- Thumb piece on the face of a hollow ladder rung; it draws a lock pin back by 8 mm.
- Rung face: flat, 1.4 mm wall, with a slot 4.5 mm wide that runs from 28.5 to 49 mm from the rung's end. The slot's inner end is the stop.
- Pin: 10 mm steel, running along the rung 21 mm behind the face. A 6 mm hole crosses it square to the face, 35 mm from the rung's end when locked and 43 mm when released.
- A screw head reaches to 15 mm from the rung's end.
- Force: about 30 N from the thumb, more against the stop.
- Must be fitted from the front in one push, with the rung already closed at both ends.
- Wet hands, gloves, dirt. One million a year.

Only the front is reachable, so the slider has to hold itself in the pin. A 5.9 mm stud, split into two prongs, goes through the cross hole, and 0.5 mm barbs open behind the pin. The 2 mm slit gives each prong 1 mm to close. The prongs are 3.6 mm wide, and at the barbs' corners the round hole is narrower, so each must close by √(3.5² − 1.8²) − √(3² − 1.8²) = 0.6 mm. Each is 1.95 mm thick and bends over about 10 mm, so snapping in strains it by roughly 1.5 × 1.95 × 0.6 / 10² = 1.8%. PA6-GF30 takes that once and is stiff enough for the thumb load.

The tips run 3.5 mm past the barbs' catch and close further, by about 0.6 × (1 + 1.5 × 3.5 / 10) = 0.9 mm. The slit's width follows from this: at 1.6 mm they would meet 0.1 mm too soon, and the last of the push would turn stiff and overstrain the prongs. At 2 mm each tip keeps about 0.1 mm free.

The stem is 12 × 4 mm. It meets the slot's inner end after exactly 8 mm and keeps 0.5 mm free at the other end. The 31 × 15 mm thumb plate covers the slot at both ends of travel and clears the screw head by 4.5 mm. It rides 0.2 mm off the face.

Four ribs rise from 1 to 4 mm above the plate in the direction of the push, so a wet or gloved thumb has a step to press on. It is injection moulded, with two jaws forming the prongs.

CAD program (FreeCAD, mm):

```python
"""Slider. z = 0 lies over the rung's face; the thumb pushes toward +x. Two barbed prongs pass through the lock pin and catch behind it."""

import math

import FreeCAD as App
import Part
from FreeCAD import Vector

RUNG_W = 42
PIN_D = 10
SLIDER_L = 31
SLIDER_W = 15
SLIDER_T = 3
SLIDER_PLAY = 0.2
THUMB_RIBS = ((-10, 4), (-6, 4.5), (-2, 5.5), (2, 7))  # place and height
STEM_L = 12
STEM_W = 4
PRONG_HOLE, PRONG_W, PRONG_L, PRONG_SLIT, PRONG_BARB, PRONG_TIP = 6, 3.6, 18, 2, 0.5, 3.5

ORIGIN = Vector(0, 0, 0)
X_AXIS = Vector(1, 0, 0)
Z_AXIS = Vector(0, 0, 1)


def turned(points):
    """A round piece from its half section, (radius, height)."""
    section = [Vector(0, radius, height) for radius, height in points]
    return Part.Face(Part.makePolygon(section + section[:1])).revolve(ORIGIN, Z_AXIS, 360)


def wedge(length, width, height, inset_x, inset_y):
    """A block standing on z = 0, drawn in at the top by the insets on each side."""
    x, y = length / 2, width / 2
    block = Part.makeWedge(
        -x, 0, -y, -y + inset_y, -x + inset_x,
        x, height, y, y - inset_y, x - inset_x,
    )
    return block.rotated(ORIGIN, X_AXIS, 90)


stem, r = RUNG_W / 2 + SLIDER_PLAY - PIN_D / 2, PRONG_HOLE / 2
catch = -stem - PIN_D - 0.1
tip = catch - PRONG_TIP

# plate with drafted sides and conical corners
corner = 3
inset = SLIDER_T * math.tan(math.radians(3))
core_l, core_w = SLIDER_L - 2 * corner, SLIDER_W - 2 * corner
parts = [
    wedge(SLIDER_L, core_w, SLIDER_T, inset, 0),
    wedge(core_l, SLIDER_W, SLIDER_T, 0, inset),
]
quarter = Part.makeCone(corner, corner - inset, SLIDER_T, ORIGIN, Z_AXIS, 90)
for sx, sy, angle in ((1, 1, 0), (-1, 1, 90), (-1, -1, 180), (1, -1, 270)):
    place = Vector(sx * core_l / 2, sy * core_w / 2, 0)
    parts.append(quarter.rotated(ORIGIN, Z_AXIS, angle).translated(place))
slider = parts[0].multiFuse(parts[1:]).removeSplitter()

for x, high in THUMB_RIBS:
    inset = (high - SLIDER_T) * math.tan(math.radians(8))
    rib = wedge(3, SLIDER_W - 2, high - SLIDER_T, inset, inset)
    slider = slider.fuse(rib.translated(Vector(x, 0, SLIDER_T)))

# stem with round ends, built upward and turned over
inset = stem * math.tan(math.radians(0.5))
core_l = STEM_L - STEM_W
half = Part.makeCone(STEM_W / 2, STEM_W / 2 - inset, stem, ORIGIN, Z_AXIS, 180)
post = wedge(core_l, STEM_W, stem, 0, inset).multiFuse([
    half.rotated(ORIGIN, Z_AXIS, -90).translated(Vector(core_l / 2, 0, 0)),
    half.rotated(ORIGIN, Z_AXIS, 90).translated(Vector(-core_l / 2, 0, 0)),
]).removeSplitter()
slider = slider.fuse(post.rotated(ORIGIN, X_AXIS, 180))

stud = turned([(0, -stem), (r - 0.05, -stem), (r - 0.05, catch), (r + PRONG_BARB, catch), (r + PRONG_BARB, catch - 0.5), (r - 0.6, tip), (0, tip)])
prongs = stud.common(Part.makeBox(STEM_L, PRONG_W, -tip, Vector(-STEM_L / 2, -PRONG_W / 2, tip)))
slit = Part.makeBox(PRONG_SLIT, STEM_W, PRONG_L, Vector(-PRONG_SLIT / 2, -STEM_W / 2, tip))

result = slider.fuse(prongs).cut(slit).removeSplitter()
Part.show(result)
```
